Job: anchor the dead end of a 13 mm hoist rope in a socket. The rope comes up through the socket, bends over your wedge and goes back down; its pull must draw the wedge tight.

The socket's pocket is 13.6 mm across with round ends. At its top it is 58.9 mm wide, and 74 mm lower, at the throat, 40.0 mm. One side runs parallel to the loaded leg, 6.5 mm from the rope's centre line; the other leans out by 14.4 degrees. Below the throat the socket flares for another 26 mm. A clip ties the tail to the loaded leg 177 mm below the pocket's top.

The leg carries 16.2 kN with 10 % overload. The rope is greased, and must come out again when it is renewed. Indoors, with dust and splashes. 2000 wedges a year.

With a rope on each side, the pocket leaves room for a wedge that closes at 14.4 degrees. At this slim angle the rope's pull presses both legs hard against the socket, which is meant to hold even a greased rope; a pull test must confirm it.

The head has a radius of 18 mm under the rope and sits 16 mm above the pocket. From there the flanks run down just past the throat, so the rope is gripped over the pocket's whole taper. The tip ends inside the flare.

A groove of 7 mm radius and 1.5 mm depth runs up one flank, over the head and down the other. It beds the 13 mm rope and keeps it in the middle. The body is 12.5 mm thick, which leaves 0.55 mm a side to slide in the pocket.

That groove would be slow to mill round the head, so the wedge is an investment casting in steel, complete as cast. Zinc protects it from splashes.

The part in build123d (millimetres):

```python
"""Wedge. A groove runs up its flanks and over its head.

Y runs up its middle line, from a point 30 mm below the centre of the head. In the socket this line leans 7.2 degrees
toward the tail as it rises, and the point lies 13.8 mm below the pocket's top.
"""

from math import acos, asin, atan2, cos, degrees, hypot, radians, sin, tan
from build123d import *

CUT = Mode.SUBTRACT
GROOVE_R = 7
WEDGE_HEAD, WEDGE_TIP = (30, 18), (-62, 6.5)  # height and radius: a wedge of 14 degrees, meant to lock even a greased rope
WEDGE_T = 12.5
WEDGE_LIP = 1.5


def polar(r, angle):
    return r * cos(radians(angle)), r * sin(radians(angle))


def wrapped(*circles):
    """The outline of a band drawn tight round circles (x, y, radius), listed anticlockwise."""
    pairs = list(zip(circles, circles[1:] + circles[:1]))
    normals = [degrees(atan2(b[1] - a[1], b[0] - a[0]) - acos((a[2] - b[2]) / hypot(b[0] - a[0], b[1] - a[1]))) for a, b in pairs]

    def on(circle, angle):
        return Vector(*circle[:2]) + Vector(*polar(circle[2], angle))

    with BuildSketch(mode=Mode.PRIVATE) as sketch:
        with BuildLine():
            for k, (a, b) in enumerate(pairs):
                before, after = normals[k - 1], normals[k]
                ThreePointArc(on(a, before), on(a, before + (after - before) % 360 / 2), on(a, after))
                Line(on(a, after), on(b, after))
        make_face()
    return sketch.sketch


WEDGE_ANGLE = asin((WEDGE_HEAD[1] - WEDGE_TIP[1]) / (WEDGE_HEAD[0] - WEDGE_TIP[0]))


def wedge_half_width(height, offset):
    return (WEDGE_HEAD[1] + offset) / cos(WEDGE_ANGLE) - (WEDGE_HEAD[0] - height) * tan(WEDGE_ANGLE)


r, low = WEDGE_HEAD[1] + GROOVE_R, WEDGE_TIP[0] - 10
side, foot = (r * cos(WEDGE_ANGLE), WEDGE_HEAD[0] - r * sin(WEDGE_ANGLE)), wedge_half_width(low, GROOVE_R)
with BuildPart() as part:
    extrude(wrapped(*[(0, height, radius + WEDGE_LIP) for height, radius in (WEDGE_HEAD, WEDGE_TIP)]), WEDGE_T / 2, both=True)
    with BuildLine():
        flank = Line((foot, low), side)
        ThreePointArc(side, (0, WEDGE_HEAD[0] + r), (-side[0], side[1]))
        Line((-side[0], side[1]), (-foot, low))
    with BuildSketch(Plane(flank @ 0, (0, 0, 1), flank % 0)):
        Circle(GROOVE_R)
    sweep(mode=CUT)

result = part.part
```
